- Bearing in the outer joints of a robot finger. It is fixed in the tongue of one segment and turns on a steel pin.
- Pin: 1.96 mm.
- Tongue: two cheeks, each 1 mm thick, with 6 mm between them. The holes are 3.6 mm in the near cheek and 3.0 mm in the far one.
- Fork round the tongue: slot 8.4 mm wide; tongue 8.0 mm. The fork's ears have 3.0 mm holes, filled by a neck of the pin on the far cheek's side and a neck of its nut on the near one's. Both necks end 0.05 mm short of the slot.
- In some joints a spring coil with a 4.6 mm inside lies between the cheeks and must be caught by the bush as it goes in.
- Load 320 N, 90° of slow swing, oiled by hand.
- Needed: 3,000 a year.

Phosphor bronze runs well on steel with little oil. Over the whole 8.2 mm length, 320 N press with 320 / (2 x 8.2) = 20 MPa, which suits slow swinging.

The two hole sizes call for a stepped bush. The thin end, 3.02 mm across and 1.1 mm long, enters the near cheek freely and leads the bush in. The thick part, 3.62 mm, is pressed through that cheek and passes inside the coil, until its step comes to rest on the inside of the far cheek, so the press cannot push it too far.

In place, the bush stands 0.1 mm out of the tongue on both sides. The thin end, whose flat is 2.7 mm across, fits within the ear's hole and rubs on the pin's neck, after 0.1 + 0.05 = 0.15 mm. The thick end, with a flat of 3.1 mm, rubs on the rim of the other ear's hole after 0.1 mm; should that narrow rim wear, the nut's neck stops the bush 0.05 mm further on. Total end play is thus 0.25 mm when new, and the aluminium faces, 0.2 mm apart on each side, never meet. The bore is 2 mm. It is a plain turned part, chamfered at both ends.

The model, in build123d:

```python
"""Joint bush."""

import math
from build123d import *

PIN_D = 2
BUSH_D, BUSH_END_D, PRESS, LEAD_IN = 3.6, 3, 0.02, 0.25  # a bush's thin end leads, and its step stops on the far cheek
FORK_W = 8.4
BUSH_PLAY = 0.2
LINK_WAY = 6
ADD = Mode.ADD
CUT = Mode.SUBTRACT


def outline(corners):
    """A face through corners (u, v) or (u, v, radius)."""
    points, turns = [Vector(c[0], c[1]) for c in corners], []
    for k, p in enumerate(points):
        a, b = (points[k - 1] - p).normalized(), (points[(k + 1) % len(points)] - p).normalized()
        radius, half = corners[k][2] if len(corners[k]) > 2 else 0, math.radians(a.get_angle(b)) / 2
        reach = radius / math.tan(half)
        turns.append((p + a * reach, p + (a + b).normalized() * (radius / math.sin(half) - radius), p + b * reach) if radius else (p, None, p))
    edges = []
    for (start, middle, end), following in zip(turns, turns[1:] + turns[:1]):
        edges += [Edge.make_three_point_arc(start, middle, end)] if middle else []
        edges += [Edge.make_line(end, following[0])] if (end - following[0]).length > 1e-6 else []
    face = Face(Wire(edges))
    return face if face.normal_at().Z > 0 else -face


def extruded(axis, sketch, start, end, mode=ADD, at=Location()):
    """Extrudes corners or a sketch along an axis: across x it is drawn in (y, z), across y in (x, z), across z in (x, y)."""
    plane, way = {"x": (Plane.YZ, 1), "y": (Plane.XZ, -1), "z": (Plane.XY, 1)}[axis]
    faces = [outline(sketch)] if isinstance(sketch, list) else sketch.faces()
    place = at * plane.offset(way * start).location
    return extrude([f.moved(place) for f in faces], amount=way * (end - start), dir=Plane(place).z_dir, mode=mode)


def rounds(axis, spots, d, start, end, mode=CUT, at=Location()):
    """Round holes along an axis, or round bosses."""
    with BuildSketch() as circles:
        with Locations(*spots):
            Circle(d / 2)
    return extruded(axis, circles.sketch, start, end, mode, at)


def turned(profile, mode=ADD, at=Location(), solid=True):
    """Revolves (radius, z) about z; a solid profile is closed along the axis."""
    corners = [(0, profile[0][1]), *profile, (0, profile[-1][1])] if solid else profile
    corners = [c for c, before in zip(corners, corners[-1:] + corners) if c[:2] != before[:2]]
    return revolve(outline(corners).moved(at * Plane.XZ.location), Axis.Z.located(at), mode=mode)


def lead_in(d, at, size=LEAD_IN):
    """Chamfer of a hole whose mouth lies at the origin and looks along z."""
    turned([(d / 2, -size), (d / 2 + size, 0)], CUT, at)


def facing(point, way):
    return Plane(point, z_dir=way).location


def bush_profile(length, gap):
    """For a tongue with that gap between its cheeks."""
    thin, thick, step = (BUSH_END_D + PRESS) / 2, (BUSH_D + PRESS) / 2, (length - gap) / 2
    return [(thin - 0.15, 0), (thin, 0.15), (thin, step), (thick, step), (thick, length - LEAD_IN), (thick - LEAD_IN, length)]


JOINT_BUSH = bush_profile(FORK_W - BUSH_PLAY, LINK_WAY)
profile = JOINT_BUSH

with BuildPart() as sleeve:
    turned(profile)
    rounds("z", [(0, 0)], PIN_D, 0, profile[-1][1])
    lead_in(PIN_D, facing((0, 0, 0), (0, 0, -1)), 0.15)

result = sleeve.part
```
